We need a cover for the input side of a strain-wave gear in a robot's wrist joint; it also carries the input shaft. The gear's fixed ring is 50 mm in diameter and 6 mm wide, with six holes for M3 on a 44 mm circle. The ring's outer face is the datum, and the seat behind the ring starts 2.5 mm below it. M3 × 12 screws must clamp cover and ring to that seat, which is 3 mm thick at its threads; these go right through, into the gear's grease. An 8 mm shaft turns at up to 5,500 rpm in an 8 × 16 × 4 ball bearing that starts at the datum, followed by an 8 × 14 × 3 lip seal. A second bearing, centred 20.5 mm below the datum, holds the shaft's inner end. A belt pulls on the shaft with about 30 N, 11 mm above the datum, and the pulley, 27.9 mm in diameter, begins 7.3 mm above it. The gear's grease must stay in and be topped up without dismantling. Make 100 a year.

Bearing, seal and gear ring must share one axis, so this is a lathe part in 6061 aluminium with its seats turned true to each other.

A skirt with a 50.02 mm bore reaches 2.3 mm down over the gear ring and centres the cap on it. It stops 0.2 mm short of the seat behind, so that the screws clamp the ring and not the skirt.

The disc is 5 mm thick. Counterbores 2 mm deep leave 3 mm under the heads, and a 12 mm screw then uses 3 + 6 + 3 mm. A 20 mm boss adds 2 mm at the centre to house the whole lip seal. It ends 7 mm above the datum, just clear of the pulley.

The bearing bore is 0.01 mm tight. A step 0.75 mm deep in the inner face takes a 1 mm O-ring and squeezes it by a quarter. An M3 thread through the disc, on a 32 mm circle, is the grease port. Its plug must have no head: an M3 button head, 5.7 mm wide, would reach to 13.15 mm from the axis, in under the pulley's 13.95 mm, and could not be unscrewed. An M3 × 4 set screw, flush with the disc and put in with sealant, clears the pulley by 0.55 mm. The belt's back stands 15.1 mm from the axis, out over the screw's edge at 14.5 mm, so the cap must go on with its port towards the belt's other pulley, between the two runs. The six clamping screws stand outside the O-ring and end in grease, so they go in with threadlocker, which seals their threads.

The model, in build123d:

```python
"""Input cap. z counts along the wrist's pitch axis, from the forearm's middle plane, and rises towards the pulley; the gear ring's outer face, the datum, is at z = 51.5 (CAP_SIDE)."""

import math
from typing import NamedTuple
from build123d import *

LEAD = 0.5  # lead-in chamfer
PLAY = 0.02
LIGHT_PRESS = 0.01
DOWEL_FLOAT = 0.6  # a dowel that only clocks a piece goes into a slot so much longer than wide
SEAL_CORD = 1
SEAL_STEP_DEPTH = 0.75
FOREARM_END = 280
GEAR_D = 50
GEAR_W = 6
GEAR_PCD = 44
CUP_DEPTH = 18.5
INPUT_SEAL = (8, 14, 3)
B688 = (8, 16, 4)
CUP_SIDE = 27
SEAT_OUT = 49
SPLINE_SIDE, SPLINE_SEAL_D = CUP_SIDE + CUP_DEPTH, 37.5
CAP_SIDE, CAP_T, CAP_SINK, CAP_D, CAP_BOSS_D = SPLINE_SIDE + GEAR_W, 5, 2, 54, 20
INPUT_SEAL_SIDE = CAP_SIDE + B688[2]
CAP_OUT = INPUT_SEAL_SIDE + INPUT_SEAL[2]
GREASE_PCD, GREASE_ANGLE = 32, 30
UP, DOWN = (Align.CENTER, Align.CENTER, Align.MIN), (Align.CENTER, Align.CENTER, Align.MAX)
Z = Vector(0, 0, 1)
COARSE = {2: 0.4, 2.5: 0.45, 3: 0.5, 4: 0.7, 5: 0.8, 6: 1, 12: 1, 16: 1.5}  # M12 and M16 are fine threads


class Holes(NamedTuple):
    """Like holes. way: where their mouths face. kind: drill, flat (bottom), tap, ream, bore, or slot (for a dowel; it points at the piece's axis along way). seat: a counterbore's size and depth. sink: a countersink's size. spare: pitches drilled under a tap."""
    way: Vector
    at: list
    d: float
    depth: float
    kind: str = "drill"
    through: bool = False
    seat: tuple = ()
    sink: float = 0
    spare: float = 3

    @property
    def core(self):
        return {"tap": self.d - COARSE.get(self.d, 0), "ream": round(self.d - 0.2, 1), "bore": math.floor(self.d) - 0.5}.get(self.kind, self.d)

    @property
    def drilled(self):
        return self.depth + {"tap": self.spare * COARSE.get(self.d, 0), "ream": 0.6}.get(self.kind, 0) * (not self.through)

    def places(self, down=0):
        return [Plane(Vector(p) - self.way * down, z_dir=self.way).location for p in self.at]


def dowel_slots(h):
    mouth = Plane(h.way * h.way.dot(Vector(h.at[0])), z_dir=h.way)
    with BuildSketch() as s:
        for x, y, _ in (mouth.to_local_coords(Vector(p)) for p in h.at):
            with Locations((x, y)):
                SlotCenterToCenter(DOWEL_FLOAT, h.d, rotation=math.degrees(math.atan2(y, x)))
    return mouth * s.sketch


def drill(sets):
    for h in sets:
        if h.kind == "slot":
            extrude(dowel_slots(h), amount=h.depth, dir=-h.way, mode=Mode.SUBTRACT)
            continue
        with Locations(*h.places()):
            Cylinder(h.d / 2, h.depth, align=DOWN, mode=Mode.SUBTRACT)
            if h.drilled > h.depth:
                Cylinder(h.core / 2, h.drilled, align=DOWN, mode=Mode.SUBTRACT)
            if h.seat:
                Cylinder(h.seat[0] / 2, h.seat[1], align=DOWN, mode=Mode.SUBTRACT)
            if h.sink:
                Cone(h.core / 2, h.sink / 2, (h.sink - h.core) / 2, align=DOWN, mode=Mode.SUBTRACT)


def circle(pcd, angles):
    """Places on a bolt circle: at these angles, or so many evenly."""
    angles = [360 * k / angles for k in range(angles)] if isinstance(angles, int) else angles
    return [(pcd / 2 * math.cos(math.radians(a)), pcd / 2 * math.sin(math.radians(a))) for a in angles]


def level(spots, z):
    return [(x, y, z) for x, y in spots]


def chamfered(corners):
    """A lathe section's points, from corners (diameter, z) or (diameter, z, chamfer)."""
    points, out = [Vector(c[0] / 2, c[1]) for c in corners], []
    for k, (p, c) in enumerate(zip(points, corners)):
        out += [p + (q - p).normalized() * c[2] for q in (points[k - 1], points[(k + 1) % len(points)])] if len(c) > 2 else [p]
    return [(p.X, p.Y) for p in out]


def section(corners):
    with BuildSketch(Plane.XZ) as half:
        with BuildLine():
            Polyline(*chamfered(corners), close=True)
        make_face()
    return half.sketch


GEAR_SPOTS = circle(GEAR_PCD, 6)
SPLINE_STEP_D = SPLINE_SEAL_D + 2.2 * SEAL_CORD
CAP_STEP, CAP_FACE = CAP_SIDE + SEAL_STEP_DEPTH, CAP_SIDE + CAP_T
CAP_SECTION = [(INPUT_SEAL[1], INPUT_SEAL_SIDE), (B688[1] - LIGHT_PRESS, INPUT_SEAL_SIDE), (B688[1] - LIGHT_PRESS, CAP_STEP, 0.3), (SPLINE_STEP_D, CAP_STEP), (SPLINE_STEP_D, CAP_SIDE), (GEAR_D + PLAY, CAP_SIDE),
               (GEAR_D + PLAY, SEAT_OUT + 0.2, 0.3), (CAP_D, SEAT_OUT + 0.2, 0.3), (CAP_D, CAP_FACE, LEAD), (CAP_BOSS_D, CAP_FACE), (CAP_BOSS_D, CAP_OUT, 0.3), (INPUT_SEAL[1], CAP_OUT, 0.3)]
PITCH_GREASE = Holes(Z, level(circle(GREASE_PCD, [GREASE_ANGLE]), CAP_FACE), 3, CAP_FACE - CAP_STEP, "tap", True)
CAP_HOLES = [Holes(Z, level(GEAR_SPOTS, CAP_FACE), 3.4, CAP_T, through=True, seat=(6, CAP_SINK)), PITCH_GREASE]
corners = CAP_SECTION
holes = CAP_HOLES
flats = None

with BuildPart() as piece:
    revolve(section(corners), Axis.Z)
    if flats:
        with Locations((0, 0, flats[1])):
            with GridLocations(0, flats[0] + FOREARM_END, 1, 2):
                Box(FOREARM_END, FOREARM_END, FOREARM_END, align=UP, mode=Mode.SUBTRACT)
    drill(holes)

result = piece.part
```
